- Port propeller of a twin-thruster survey boat; turns clockwise seen from astern when going ahead.
- Datum: the rotor's back face, aft positive.
- Rotor: 28 mm diameter, from −26 to 0, inside the hub. Back face: two M3 threads at 8 mm radius; four 4.5 mm water holes at 9.5 mm radius, 60° either side of the screw line. A shaft head 4.8 mm wide stands out 1 mm.
- Duct bore: 61 mm.
- Ahead: a fixed 33 mm hub ends at −30, with a 29.8 mm lip on to −27. Fixed arms reach −21.
- Astern: a fixed 33 mm cone starts at +4, hollowed to +6 within 25 mm diameter, which leaves room for screw heads.
- Screen: 26 mm across, 0.3 mm thick, with 0.3 mm slots over the water holes; it lies on the propeller's back, under the heads of its two screws.
- Duty: 25 N at 0.15 N m and 6,400 rpm; 38 N for ten seconds.
- Coarse sand and fishing line must be kept from the rotor, which runs flooded; silt washes through.
- 120 a year.

Three twisted foils on a thin hub, 120 a year, do not repay a mould. I sinter the part in PA12 with its axis upright, so that it comes out round, and tumble it to smooth the blades.

The hub is 33 mm outside, flush with its neighbours, and slips over the rotor with 0.15 mm a side. Two screws through its 3 mm back drive it; four holes there carry on the rotor's water passages, and the screen over them stops coarse sand. At the front a recess runs over the fixed lip with 0.5 mm round it, a stepped path that line does not easily follow.

The blades reach 59 mm, 1 mm clear of the duct, with a constant 32 mm pitch. They measure 14.5 × 1.6 mm at 20 mm radius and 16 × 1.2 mm at 26. At peak each carries 12.7 N, some 8.5 mm out from the hub: about 24 MPa at a 13 × 1.9 mm root, roughly half the material's strength. Thrust is still to be tested.

CAD program (CadQuery, mm):

```python
"""Port propeller. The x axis is the shaft's, aft positive; the rotor's back face, the brief's datum, lies at x = 32 (CAP_END)."""

import math
import cadquery as cq

M3_CLEAR = 3.4
DUCT_BORE_R = 30.5
PRINT_FIT, RUN_GAP = 0.15, 1  # a side, where a printed piece slips on; and wherever it turns past another
HUB_R = 16.5
SHAFT_HEAD_D = 4.8
SHAFT_HEAD_T = 1
ROTOR_D = 28
CAP_END = 32
CAP_SCREW_R = 8
FLUSH_D, FLUSH_R, FLUSH_ANGLES = 4.5, 9.5, (60, 120, 240, 300)  # water runs in through screen, hub and cap, along the coils and out at the lip
PROP_R, PROP_PITCH, PROP_FRONT, PROP_X, PROP_END, BLADES = DUCT_BORE_R - RUN_GAP, 32, 3, 22, 35, 3
BLADE_SECTIONS = ((HUB_R - 3, 12, 2.2, 0.8), (20, 14.5, 1.6, 0.5), (26, 16, 1.2, 0.3), (PROP_R + 0.5, 16, 1, 0.2))  # radius, chord, thickness and camber
FOIL_CREST, FOIL_TAIL = 0.4, 0.4  # the share of the chord at which a blade is thickest, and the thickness of its trailing edge
LIP_R = 15.4
LIP_END = 6
sin, cos = (lambda a, f=f: f(math.radians(a)) for f in (math.sin, math.cos))


def about_axis(radius, angle):
    """A point (y, z) of a thruster, at an angle from the top toward port."""
    return -radius * sin(angle), radius * cos(angle)


def turned(*profile):
    """A solid of revolution about x, from (x, radius) points."""
    return cq.Workplane("XY").polyline(profile).close().revolve(360, (0, 0, 0), (1, 0, 0))


def foil(radius, chord, thick, camber):
    """A cambered foil with an elliptic nose and a thin tail, its back toward the bow; it is laid on the helix, and projected from the axis onto the plane at that radius."""
    angle = math.degrees(math.atan(PROP_PITCH / (2 * math.pi * radius)))
    nose = [(FOIL_CREST * (1 - cos(a)), thick * sin(a)) for a in range(0, 91, 15)]
    tail = [(FOIL_CREST + (1 - FOIL_CREST) * k / 4, thick - (thick - FOIL_TAIL) * (k / 4) ** 2) for k in range(1, 5)]
    points = []
    for share, across in [*((u, -t) for u, t in (nose + tail)[:0:-1]), *nose, *tail]:
        along, back = (share - 0.5) * chord, 4 * camber * share * (1 - share) + across / 2
        points.append((PROP_X + along * sin(angle) - back * cos(angle), radius * math.tan((along * cos(angle) + back * sin(angle)) / radius)))
    return cq.Workplane("XY", origin=(0, 0, radius)).spline(points, parameters=list(range(len(points)))).close().val()


def make_starboard_propeller():
    """Three foil blades of constant pitch on a hub that slips over the rotor."""
    blade = cq.Workplane(obj=cq.Solid.makeLoft([foil(*row) for row in BLADE_SECTIONS]))
    blade = blade.intersect(cq.Workplane("YZ").circle(PROP_R).extrude(2 * PROP_END, both=True))

    propeller = turned((PROP_FRONT, 0), (PROP_END, 0), (PROP_END, HUB_R), (PROP_FRONT, HUB_R))
    for k in range(BLADES):
        propeller = propeller.union(blade.rotate((0, 0, 0), (1, 0, 0), 360 / BLADES * k))

    bore, recess, floor = ROTOR_D / 2 + PRINT_FIT, SHAFT_HEAD_D / 2 + 0.5, CAP_END + SHAFT_HEAD_T + 0.4
    propeller = propeller.cut(turned((0, 0), (floor, 0), (floor, recess), (CAP_END, recess), (CAP_END, bore), (LIP_END + 0.4, bore), (LIP_END, bore + 0.4), (LIP_END, LIP_R), (0, LIP_R)))

    return (
        propeller.copyWorkplane(cq.Workplane("YZ", origin=(PROP_END, 0, 0)))
        .pushPoints([(0, s * CAP_SCREW_R) for s in (-1, 1)])
        .hole(M3_CLEAR, PROP_END - CAP_END)
        .pushPoints([about_axis(FLUSH_R, a) for a in FLUSH_ANGLES])
        .hole(FLUSH_D, PROP_END - CAP_END)
    )


result = make_starboard_propeller().mirror("XZ")
```
